- Middle body of a small servo motor: holds the stator, carries its torque and sheds its heat. Stations are mm behind the motor's mounting face; angles run anticlockwise from the right, seen from behind.
- Stator stack: 58.09 ±0.01 outside, 50 long, from station 44. It goes in from the rear and must stay gripped at 100 C. A 2 mm pin lies at radius 28.55 in its rim, at 16°.
- Winding heads: 51.2 diameter, 11 beyond each end of the stack.
- Front shield meets it at station 33.5 and rear shield at 109, each with a spigot of 59.97 diameter, 5 long, carrying an O-ring.
- Four M4 tie screws pass through on a 68 circle, on the diagonals. A 2 mm dowel at radius 32.8, 53°, lines up each shield.
- Torque 3 N m at peak; about 46 W of heat.
- Room: 75 square. 3000 a year.

The outline is the same from end to end, so this is a length of 6063-T6 extrusion, which also conducts the stator's heat well. The profile brings the tie screw holes, the pin's keyway and a 56 mm bore with it.

Boring to 58 from the rear stops at station 44 and leaves a 1 mm shoulder that locates the stack. Stack and bore differ by 0.09 mm. At 100 C aluminium outgrows steel by 58 × 11e-6 × 80 = 0.05 mm, so the grip holds. Cold, the wall sees about 0.09/58 × 70,000 = 109 MPa. The pin takes the torque if the grip fades: 3000/29 = 103 N.

Both ends are bored to 60 for the spigots, with a long lead-in that eases the O-rings in. Registers and stator seat are finished in one holding, so rotor and stator share an axis. At 65 mm square, 3.5 mm of wall remains over the stack at mid-face. Two grooves run along each face.

The part in build123d (millimetres):

```python
"""Housing."""

from math import copysign, cos, radians, sin
from build123d import *

SQUARE = 65
LEAD = 0.5  # lead-in chamfer
DIAGONAL = 45
CORNER_D = 79.5
REGISTER_D = 60
SPIGOT_L = 5
DOWEL_D = 2
DOWEL_SEAT = 5
DOWEL_R = 32.8
DOWEL_ANGLE = 53
TIE_THREAD = 4
TIE_R = 34
HOUSING_Z = 33.5
BOX_Z = 109
GROOVE_PITCH, GROOVE_W, GROOVE_DEPTH = 30.3, 3.7, 3
REBATE_FROM, REBATE_DEPTH = 20.7, 2.5
PROFILE_BORE, PROFILE_FILLET = 56, 0.4
STATOR_D = 58
STACK_Z = 44
SLOTS = 18
SLOT_PITCH = 360 / SLOTS
FIRST_SLOT = 6  # degrees from x
KEYWAY_R = 28.55
KEYWAY_W = 2.2
KEYWAY_ANGLE = FIRST_SLOT + SLOT_PITCH / 2
CLEAR = {2.5: 2.9, 3: 3.4, 4: 4.5}


def polar(r, angle):
    return r * cos(radians(angle)), r * sin(radians(angle))


def circle_of(r, count, first=0):
    return [polar(r, first + k * 360 / count) for k in range(count)]


TIE_SPOTS = circle_of(TIE_R, 4, DIAGONAL)
DOWEL_SPOT = polar(DOWEL_R, DOWEL_ANGLE)


def turned(outline, mode=Mode.ADD):
    """Revolves a closed outline of (diameter, z) about z."""
    with BuildSketch(Plane.XZ, mode=Mode.PRIVATE) as half:
        Polygon(*[(d / 2, z) for d, z in outline], align=None)
    return revolve(half.sketch, Axis.Z, mode=mode)


def dowel_hole(d, z, depth):
    """A blind hole at the dowel's spot from z, rearward if depth is positive."""
    with BuildPart(mode=Mode.PRIVATE) as hole:
        turned([(0, z), (d, z), (d, z + depth), (0, z + depth + copysign(0.3 * d, depth))])
    return Pos(DOWEL_SPOT) * hole.part


def keyway(angle, way):
    """A round-ended notch about the stator's pin that opens outward (way 1) or inward (-1)."""
    with BuildSketch(mode=Mode.PRIVATE) as notch:
        with Locations(polar(KEYWAY_R + way * KEYWAY_W / 2, angle)):
            SlotCenterToCenter(KEYWAY_W, KEYWAY_W, rotation=angle)
    return notch.sketch


def housing_profile():
    """The extruded section: round corners, two grooves a face, rebated sides, bore with keyway, and tie screw holes."""
    with BuildSketch(mode=Mode.PRIVATE) as profile:
        Rectangle(SQUARE, SQUARE)
        Circle(CORNER_D / 2, mode=Mode.INTERSECT)
        with PolarLocations(SQUARE / 2, 4):
            with GridLocations(0, GROOVE_PITCH, 1, 2):
                RectangleRounded(2 * GROOVE_DEPTH, GROOVE_W, PROFILE_FILLET, mode=Mode.SUBTRACT)
        with GridLocations(SQUARE, SQUARE, 2, 2):
            RectangleRounded(2 * REBATE_DEPTH, SQUARE - 2 * REBATE_FROM, PROFILE_FILLET, mode=Mode.SUBTRACT)
        Circle(PROFILE_BORE / 2, mode=Mode.SUBTRACT)
        add(keyway(KEYWAY_ANGLE, -1), mode=Mode.SUBTRACT)
        with Locations(*TIE_SPOTS):
            Circle(CLEAR[TIE_THREAD] / 2, mode=Mode.SUBTRACT)
    return profile.sketch


REGISTER_L = SPIGOT_L + 0.5
HOUSING_FRONT_BORES = [(REGISTER_D + 2 * LEAD, HOUSING_Z), (REGISTER_D, HOUSING_Z + 2 * LEAD), (REGISTER_D, HOUSING_Z + REGISTER_L),
                       (PROFILE_BORE, HOUSING_Z + REGISTER_L)]
HOUSING_REAR_BORES = [(REGISTER_D + 2 * LEAD, BOX_Z), (REGISTER_D, BOX_Z - 2 * LEAD), (REGISTER_D, BOX_Z - REGISTER_L),
                      (STATOR_D, BOX_Z - REGISTER_L - 2), (STATOR_D, STACK_Z), (PROFILE_BORE, STACK_Z)]


def bored(outline):
    """Takes away all that lies inside an open outline of (diameter, z)."""
    return turned([(0, outline[0][1]), *outline, (0, outline[-1][1])], Mode.SUBTRACT)


with BuildPart() as housing:
    extrude(Plane.XY.offset(HOUSING_Z) * housing_profile(), BOX_Z - HOUSING_Z)
    bored(HOUSING_FRONT_BORES)
    bored(HOUSING_REAR_BORES)
    add([dowel_hole(DOWEL_D, HOUSING_Z, DOWEL_SEAT + 1), dowel_hole(DOWEL_D, BOX_Z, -DOWEL_SEAT - 1)], mode=Mode.SUBTRACT)

result = housing.part
```
